This is the visible half of a track sprocket on a toy-sized robot. Let z = 0 be the face where it meets the inner half, with z outward.

- Drive: a metal spigot, 8.5 mm across with flats at 7.0 mm, stands 2.0 mm proud of z = 0. An M5 x 12 cap screw (head 8.5 mm) goes into its end and must clamp both halves, so the spigot may not bottom.
- Inner half: two pegs, 2.4 mm across and 3.0 mm high, 7.6 mm either side of the axis, square to the spigot's flats. They set the tooth phase. A tooth must stand on the line through the pegs.
- Track: 7.6 mm pitch, 20 to a turn, with round lugs of 1.6 mm radius. The teeth have room from z = 12.3 to 16.5. Guide horns sweep down to 17.8 mm radius below z = 7.5.

Stall torque is 0.08 N m, and the wheel carries up to 5 N. It runs indoors. Requirement: 8,000 a year.

The loads are small and the shape is intricate, so I mould it in ABS, opening along the axis, with 1 degree of draft on the spokes and the hub.

Twenty pitches of 7.6 mm put the pins at 24.3 mm radius. The tooth ring is 2.5 mm thick, from z = 13.2 to 15.7, which leaves 0.8 mm or more each side. Its gullets have 1.8 mm radius for the 1.6 mm lugs. The tips reach 25.5 mm and are bevelled on the inward face, to lead in a link that arrives off line.

Ten spokes, 1.3 mm thick at the front, dip from the ring to a hollow hub, which keeps the middle clear of the horns. Small studs on the ring are decoration.

The socket for the spigot is 2.4 mm deep, so 0.4 mm stays free and the screw clamps plastic. The screw's head sits on a floor at z = 4.5, in a 9.8 mm well. The peg holes are 2.5 mm, which allows 0.05 mm at 7.6 mm radius, or 0.4 degrees.

The model, in FreeCAD:

```python
"""Outer sprocket."""

from math import cos, pi, radians, sin, tan

import FreeCAD as App
import Part
from FreeCAD import Vector

DRAFT, SEAT_DRAFT = 1.0, 0.6
SLOPE = tan(radians(DRAFT))
WALL = 1.6
ROOT_R = 0.5
CHAMFER = 0.4
M5_CLEAR = 5.3
PITCH = 7.6
TEETH = 20
TOOTH_ANGLE = 360 / TEETH
PITCH_R = PITCH / 2 / sin(pi / TEETH)
EYE_R = 1.6
SPIGOT_D = 8.5
SPIGOT_FLATS = 7.0
SPIGOT_L = 6.5
KEY_L = 4.5
KEY_PLAY = 0.2
SEAT_Z = 4.5
SPIGOT_GAP = 0.4  # the spigot ends short of the socket's floor, so that the screw clamps both halves
PEG_R = 7.6
PEG_D = 2.4
PEG_PLAY = 0.1
PEG_BOSS_D = 4.8
OUTER_RING_Z = 13.2
RING_T = 2.5
TIP_R, ROOT_CIRCLE_R, GULLET_R, FLANK_ANGLE = 25.5, PITCH_R - EYE_R - 0.05, 1.8, 47
TOOTH_LEAD = (1.0, 0.5)  # radial and axial; the bevel on the ring's inward face leads a link in that arrives off line
RING_R, RING_STEP_R, RING_STEP = 18.2, 19.8, 0.5
STUD_R, STUD_D, STUD_TOP_D, STUD_H = 21.2, 1.3, 1.0, 0.4
CONE_R, CONE_Z, SKIRT_Z = 17.8, 12.0, 3.5
CAP_R, CAP_Z, CAP_CROWN, CAP_HOLE_D = 10.3, 11.2, 0.5, 9.8
SPOKES, SPOKE_T, SPOKE_ROOT_Z, SPOKE_BOW = 10, 1.3, 8.4, 1.1
SPOKE_FOOT = ((13.5, SKIRT_Z), (17.6, CONE_Z), (CONE_R + WALL / 2, CONE_Z))
HUB_R = 6.3

ORIGIN, Z_AXIS = Vector(0, 0, 0), Vector(0, 0, 1)


def polar(r, angle):
    return r * cos(radians(angle)), r * sin(radians(angle))


def turned(points):
    """A closed profile of straight lines, given as radius and height, revolved about Z."""
    profile = [Vector(r, 0, z) for r, z in points]
    return Part.Face(Part.makePolygon(profile + profile[:1])).revolve(ORIGIN, Z_AXIS, 360)


def drafted_bar(low, high, z, top, start, end):
    """A bar along X, whose half width goes from low at z to high at top."""
    section = [Vector(start, low, z), Vector(start, high, top), Vector(start, -high, top), Vector(start, -low, z)]
    return Part.Face(Part.makePolygon(section + section[:1])).extrude(Vector(end - start, 0, 0))


def flatted(d, across, height, taper):
    """A tapered plug with two flats, which face Y."""
    inset = height * tan(radians(taper))
    plug = Part.makeCone(d / 2, d / 2 - inset, height).rotated(ORIGIN, Z_AXIS, 90)
    return plug.common(drafted_bar(across / 2, across / 2 - inset, 0, height, -d, d))


def tooth_ring(z):
    """Teeth with round gullets for the links' lugs; a tooth stands on each axis."""
    depth, side = polar(GULLET_R, FLANK_ANGLE)
    foot = Vector(-depth, side, 0)
    top = foot + Vector(side, depth, 0) * 2
    foot_end = Vector(foot.x, -foot.y, 0)
    arc = Part.Arc(foot, Vector(-GULLET_R, 0, 0), foot_end).toShape()
    flanks = Part.makePolygon([foot_end, Vector(top.x, -top.y, 0), top, foot])
    gullet = Part.Face(Part.Wire([arc] + flanks.Edges)).extrude(Vector(0, 0, RING_T))
    gullet.translate(Vector(ROOT_CIRCLE_R + GULLET_R, 0, z))
    gullets = [gullet.rotated(ORIGIN, Z_AXIS, (i + 0.5) * TOOTH_ANGLE) for i in range(TEETH)]
    ring = Part.makeCylinder(TIP_R, RING_T, Vector(0, 0, z))
    return ring.cut([Part.makeCylinder(RING_STEP_R, RING_T, Vector(0, 0, z))] + gullets)


def tooth_bevel(z, way):
    """What the lead-in takes off the teeth's tips on their face at z; the teeth lie toward way."""
    radial, axial = TOOTH_LEAD
    return turned([(TIP_R - radial, z), (TIP_R + radial, z), (TIP_R + radial, z + way * 2 * axial)])


face, hole_r, under = OUTER_RING_Z + RING_T, CAP_HOLE_D / 2, CAP_Z - CAP_CROWN - WALL
skirt_r, lean, peg_hole = CAP_R - WALL, (CAP_Z - SKIRT_Z) * SLOPE, (PEG_D + PEG_PLAY) / 2

teeth = tooth_ring(OUTER_RING_Z).cut(tooth_bevel(OUTER_RING_Z, 1))

# Stepped rim inside the teeth
stepped_rim = turned([(CONE_R, CONE_Z), (CONE_R + WALL, CONE_Z), (RING_STEP_R, OUTER_RING_Z), (RING_STEP_R, face - RING_STEP),
                      (RING_R, face - RING_STEP), (RING_R - RING_STEP / 2, OUTER_RING_Z)])

# Hub with its hollow, crowned cap
hub = turned([(0, 0), (HUB_R - under * SLOPE, 0), (HUB_R, under), (skirt_r - lean, under), (skirt_r, SKIRT_Z), (CAP_R + lean, SKIRT_Z),
              (CAP_R, CAP_Z - CAP_CROWN), (skirt_r, CAP_Z), (hole_r, CAP_Z), (hole_r - lean, SEAT_Z), (0, SEAT_Z)])
corners = [(HUB_R, under), (skirt_r - lean, under), (hole_r - lean, SEAT_Z), (CAP_R, CAP_Z - CAP_CROWN)]
hub = hub.makeFillet(ROOT_R, [e for e in hub.Edges if isinstance(e.Curve, Part.Circle)
                              and any(abs(e.Curve.Radius - r) < 0.01 and abs(e.Curve.Center.z - z) < 0.01 for r, z in corners)])

# Spokes, which sweep down from the ring to the cap, with open windows between them
thin, thick = SPOKE_T / 2, SPOKE_T / 2 + (face - SKIRT_Z) * SLOPE
rim, root = Vector(RING_R + RING_STEP / 4, 0, face - RING_STEP), Vector(CAP_R - WALL / 2, 0, SPOKE_ROOT_Z)
chord = root - rim
bow = Vector(-chord.z, 0, chord.x) * (SPOKE_BOW / chord.Length)
lines = Part.makePolygon([root, Vector(root.x, 0, SKIRT_Z)] + [Vector(x, 0, z) for x, z in SPOKE_FOOT]
                         + [Vector(rim.x + RING_STEP, 0, OUTER_RING_Z), rim])
arc = Part.Arc(rim, (rim + root) * 0.5 + bow, root).toShape()
profile = Part.Face(Part.Wire(lines.Edges + [arc]))
profile.translate(Vector(0, -SPOKE_T, 0))
spoke = profile.extrude(Vector(0, 2 * SPOKE_T, 0)).common(drafted_bar(thick, thin, SKIRT_Z, face, 0, TIP_R))
spokes = [spoke.rotated(ORIGIN, Z_AXIS, i * 360 / SPOKES) for i in range(SPOKES)]

# Dummy bolt heads
studs = [Part.makeCone(STUD_D / 2, STUD_TOP_D / 2, STUD_H, Vector(*polar(STUD_R, i * TOOTH_ANGLE), face)) for i in range(TEETH)]

sprocket = teeth.multiFuse([stepped_rim, hub] + spokes + studs).removeSplitter()

# Socket for the spigot's flats, and the screw's hole
sprocket = sprocket.cut(flatted(SPIGOT_D + KEY_PLAY, SPIGOT_FLATS + KEY_PLAY, SPIGOT_L + SPIGOT_GAP - KEY_L, SEAT_DRAFT)).removeSplitter()
mouth = [e for e in sprocket.Edges if e.BoundBox.ZMax < 0.1 and e.Length < 2 * SPIGOT_D]
sprocket = sprocket.makeChamfer(CHAMFER, mouth)
sprocket = sprocket.cut(Part.makeCylinder(M5_CLEAR / 2, face))

# Bosses for the inner half's pegs, cored to the cap
pegs = [Vector(0, -PEG_R, 0), Vector(0, PEG_R, 0)]
bosses = [Part.makeCone(PEG_BOSS_D / 2, PEG_BOSS_D / 2 + under * SLOPE, under + WALL / 2, p) for p in pegs]
sprocket = sprocket.multiFuse(bosses).removeSplitter()
for p in pegs:
    sprocket = sprocket.cut(Part.makeCone(peg_hole, peg_hole - under * tan(radians(SEAT_DRAFT)), under, p))
    sprocket = sprocket.cut(Part.makeCone(peg_hole + CHAMFER / 2, peg_hole - CHAMFER / 2, CHAMFER, p))

result = sprocket.removeSplitter()
Part.show(result)
```
